A sliding hand consists of two parallel plates, 89.5 mm apart, on either side of an aluminium tube that is 88.9 mm high. Two spacers per hand join the plates and bear on the tube's front face, each pressed on it with up to 5.5 kN. A scale, 38 mm wide and 1.52 mm thick, is glued along the middle of that face and must not be touched.

In front of the spacers a stick grip rocks about an axis 50.6 mm from the tube. Its corners lie 40 mm along the tube from that axis and 24 mm towards the tube, and it needs at least 12° of movement. Eight spacers are wanted every year; the hand must slide easily when released.

Rocking by 12° brings the grip's corner to within 18.8 mm of the tube, so that is the limit on depth. I make the spacer 16 mm deep, which allows about 16.5° before the corner meets it; it then serves as the stop.

The blank is cut by laser from 19.05 mm aluminium plate, 89.5 mm long, so that the plates pass the tube with 0.6 mm of total play. A notch 40 mm long and 2 mm deep clears the scale by 0.5 mm. What remains are two lands near the tube's corners, where the side walls support it. Over some 930 mm², 5.5 kN is a pressure of 5.9 MPa.

An M5 thread in each end, 13 mm deep, takes a screw through the hand's plate.

The model, in OpenSCAD:

```openscad
// Spacer of the hand. Its face at -X bears on the tube, beside the scale; one of them stops the grip.
// X is the depth and Y the length, both from the middle; Z runs along the tube.

$fn = 96;

T2 = 1.52;
T19 = 19.05;
PITCH = 0.8;  // of M5
DRILL_POINT = 0.3;  // height of a 118 degree point, in diameters
SIDES = [-1, 1];  // near, far
eps = 0.01;

ARM_H = 88.9;
RULE_W = 38;
HAND_GAP = ARM_H + 0.6;
HAND_POST_T = T19;
HAND_POST_W = 16;

// Blind thread that enters at the origin and runs along +Z, with the drill that goes first.
module blind_tapped(m, pitch, depth) {
    d = m - pitch;
    drill_depth = depth + 3 * pitch;
    rotate_extrude()
        polygon([
            [0, -eps],
            [m / 2, -eps],
            [m / 2, depth],
            [d / 2, depth],
            [d / 2, drill_depth],
            [0, drill_depth + DRILL_POINT * d]
        ]);
}

// Threads in the two edges y = -half and y = half of a plate.
module edge_tapped(xs, half, t, m, pitch, depth) {
    for (s = SIDES, x = xs)
        translate([x, s * half, t / 2])
            rotate([s * 90, 0, 0])
                blind_tapped(m, pitch, depth);
}

difference() {
    linear_extrude(HAND_POST_T)
        difference() {
            square([HAND_POST_W, HAND_GAP], center = true);
            translate([-HAND_POST_W / 2, 0])
                square([2 * T2 + 1, RULE_W + 2], center = true);
        }
    edge_tapped([0], HAND_GAP / 2, HAND_POST_T, 5, PITCH, 13);
}
```
